- Four live copper blades rise through a window in a steel case top. This part fills the window, steadies the blades and insulates them from the steel.
- Datum: window centre; heights from the case's top face.
- Window: 43 mm across, 112 mm front to back, in 1.5 mm sheet.
- Blades: 23 mm across and 2 mm thick, centred 42.5 and 13.5 mm in front, 15.5 and 44.5 mm behind.
- A latch plate slides over the front half, directly on the case top.
- An M5 nut sits under the top, 33.5 mm left and 45.5 mm behind, its face 3.5 mm down.
- Switch housings with flat tops lie 10 mm down, under all of the window but its left 6 mm.
- 230/400 V, 6 kV impulse: at least 5.5 mm through air and 8 mm along surfaces from blade to steel.
- Indoors, dry. 3,000 a year; a mould may have one slide at most.

Bare blades in a steel window need an insulator that keeps its size and does not feed a flame. I mould it in PBT-GF30 V0. All openings face up or down, so the mould needs no slide.

It goes in from below. A 47 × 116 mm shoulder stops under the sheet, and a 42 × 111 mm plug fills the window flush, so the latch plate can slide across.

- **Slots:** 2.6 mm wide at the bottom and 2.4 mm at the top. The taper frees the core and leads the 2 mm blade in.
- **Grooves:** a 3 mm deep groove rings each blade. Sideways, the surface path to the steel grows from 10 mm to about 15 mm.
- **Skirt:** it reaches 9.5 mm down and closes the space round the blades to within 0.5 mm of the housings in front, behind and on the right. On the left the housings end 5 mm short of it. There the space is closed only by the sleeve round each blade, which reaches just as deep.
- **Fixing:** one ear with one M5 screw is enough, because the housings let the far end sag only 0.5 mm.

The model, in build123d:

```python
"""Blade guide. X and Y start at the window's centre, the front toward -Y; the case's top face is at Z = 108."""

from build123d import *

CUT = Mode.SUBTRACT
SIDES = (-1, 1)
HEIGHT = 108
SHEET = 1.5
CEILING = HEIGHT - SHEET
BLADE_X = -41
BLADE_W = 23
PITCH, COPPER = 29, 2
POLES = [(k - 1.5) * PITCH + COPPER / 2 for k in range(4)]
WINDOW_W, WINDOW_L, GUIDE_ROOF = 43, 112, HEIGHT - 3
GUIDE_RIM = HEIGHT - 9.5
KEY_HOLES = [(BLADE_X + s * 33.5, 45.5) for s in SIDES]
WALL = 2.5


def rect(x0, y0, x1, y1):
    return [(x0, y0), (x1, y0), (x1, y1), (x0, y1)]


def centred(x, y, w, h):
    return rect(x - w / 2, y - h / 2, x + w / 2, y + h / 2)


def raised(sketch, z0, z1, draft=0, mode=Mode.ADD, on=Plane.XY, blend=0):
    """Extrudes a sketch from z0 to z1, narrowing by the draft, its far edges rounded by the blend."""
    solid = Solid.extrude_taper(sketch.face(), (0, 0, abs(z1 - z0)), draft) if draft else Solid.extrude(sketch.face(), (0, 0, abs(z1 - z0)))
    if blend:
        solid = solid.fillet(blend, solid.edges().group_by(Axis.Z)[-1])
    add(on.offset(z0) * (solid if z1 > z0 else solid.mirror(Plane.XY)), mode=mode)


def pad(points, z0, z1, r=0, **how):
    """A boss or pocket with this outline and corner radius."""
    with BuildSketch() as s:
        Polygon(*points)
        if r:
            fillet(s.vertices(), r)
    raised(s.sketch, z0, z1, **how)


def pegs(places, d, z0, z1, **how):
    """Round bosses or holes."""
    for place in places:
        with BuildSketch() as s, Locations(place):
            Circle(d / 2)
        raised(s.sketch, z0, z1, **how)


low, roof = GUIDE_RIM, GUIDE_ROOF
x, y = KEY_HOLES[0][0] - BLADE_X, KEY_HOLES[0][1]
with BuildPart() as p:
    pad(centred(0, 0, WINDOW_W + 4, WINDOW_L + 4), low, CEILING, r=2, draft=1)
    pad(centred(0, 0, WINDOW_W - 1, WINDOW_L - 1), CEILING, HEIGHT, r=1, draft=1)
    pad(rect(x - 6, y - 6, 0, y + 6), low, low + WALL, r=5, draft=1)  # fixing ear
    pegs([(x, y)], 9.5, low, CEILING - 2, draft=1)
    pegs([(x, y)], 5.6, low, CEILING, draft=1, mode=CUT)
    pad(centred(0, 0, WINDOW_W - 2, WINDOW_L - 2), low, roof, r=1, draft=1, blend=0.6, mode=CUT)
    for y in POLES:  # a sleeve and a creepage groove round each blade
        pad(centred(0, y, BLADE_W + 12, 14), roof, roof - 2, r=3, draft=1)
        pad(centred(0, y, BLADE_W + 8, 10), HEIGHT, roof, r=2, draft=1, mode=CUT)
        for z in (low, HEIGHT - 0.5):
            pad(centred(0, y, BLADE_W + 4, 6), roof, z, r=1, draft=1)
        pad(centred(0, y, BLADE_W + 0.6, COPPER + 0.6), low, HEIGHT, draft=0.7, mode=CUT)

result = p.part
```
